A child stops a walking toy by sliding a knob under its chest, 2 mm from end to end. The knob works a small slide switch, whose top face is the datum. The switch's lever is 2 mm long in the direction of travel, 1.5 mm wide, and stands 4 mm proud. The chest's wall lies about 3.5 to 5.1 mm from the datum, with a slot 6.9 mm long and 4.8 mm wide centred on the travel. The knob must be easy to find and push with a fingertip, must not come out under a 70 N pull, and should keep fluff from falling through the slot. The toy sells 200,000 a year.

A press fit on so small a lever cannot be trusted with 70 N, so the knob is also trapped behind the wall. Its flange is 9 × 6 mm and 1.1 mm thick. It is 1.2 mm wider than the slot and cannot pass it. At either end of travel the flange still reaches 3.5 mm from the slot's middle, which just covers the slot's 3.45 mm half length. The flange's own corners are rounded to only 0.5 mm, so that its end runs straight to 2.5 mm on each side of the middle, past the slot's square corners at 2.4 mm. Rounds of 1.5 mm would leave two of those corners bare by 0.2 mm, where fluff can get in.

The stem is 4.2 mm across at the flange and tapers slightly. It stands 3.2 mm out of the chest, enough for a fingertip, and its end is rounded to 1.2 mm.

A socket of 1.96 × 1.46 mm grips the lever with 0.04 mm of interference, so there is no lost motion in a stroke of only 2 mm. The flange starts 0.3 mm above the switch and does not rub on it. I mould it in ABS, coloured red so that it is easy to find. Nothing is undercut along the stem, so the mould needs no slide.

CAD program (CadQuery, mm):

```python
"""Switch knob. x runs along the travel and z out through the chest. z = 0 is the back of the switch's board; the datum, the switch's top face, lies at z = 5.7."""

import math
import cadquery as cq


def tan(degrees):
    return math.tan(math.radians(degrees))


KNOB_D = 4.2
BOARD_T = 1.2
BOARD_DEPTH = 9.6

SWITCH_H = 4.5
LEVER_X = 2
LEVER_Y = 1.5
LEVER_H = 4

cap, tip = BOARD_T + SWITCH_H + 0.3, BOARD_T + BOARD_DEPTH + 3.2

# covers the slot from inside, with its square corners, at either end of travel
plate = (
    cq.Workplane("XY", origin=(0, 0, cap))
    .rect(9, 6)
    .extrude(1.1)
    .edges("|Z")
    .fillet(0.5)
)

# a round post that narrows toward the tip by its draft
post = (
    cq.Workplane("XZ")
    .polyline([
        (0, cap + 1),
        (KNOB_D / 2, cap + 1),
        (KNOB_D / 2 - (tip - cap - 1) * tan(0.6), tip),
        (0, tip),
    ])
    .close()
    .revolve(360, (0, 0), (0, 1))
)

lever = (
    cq.Workplane("XY", origin=(0, 0, cap - 1))
    .rect(LEVER_X - 2 * 0.02, LEVER_Y - 2 * 0.02)
    .extrude(BOARD_T + SWITCH_H + LEVER_H - (cap - 1))
)

knob = plate.union(post).faces(">Z").edges().fillet(1.2).cut(lever)

result = knob
```
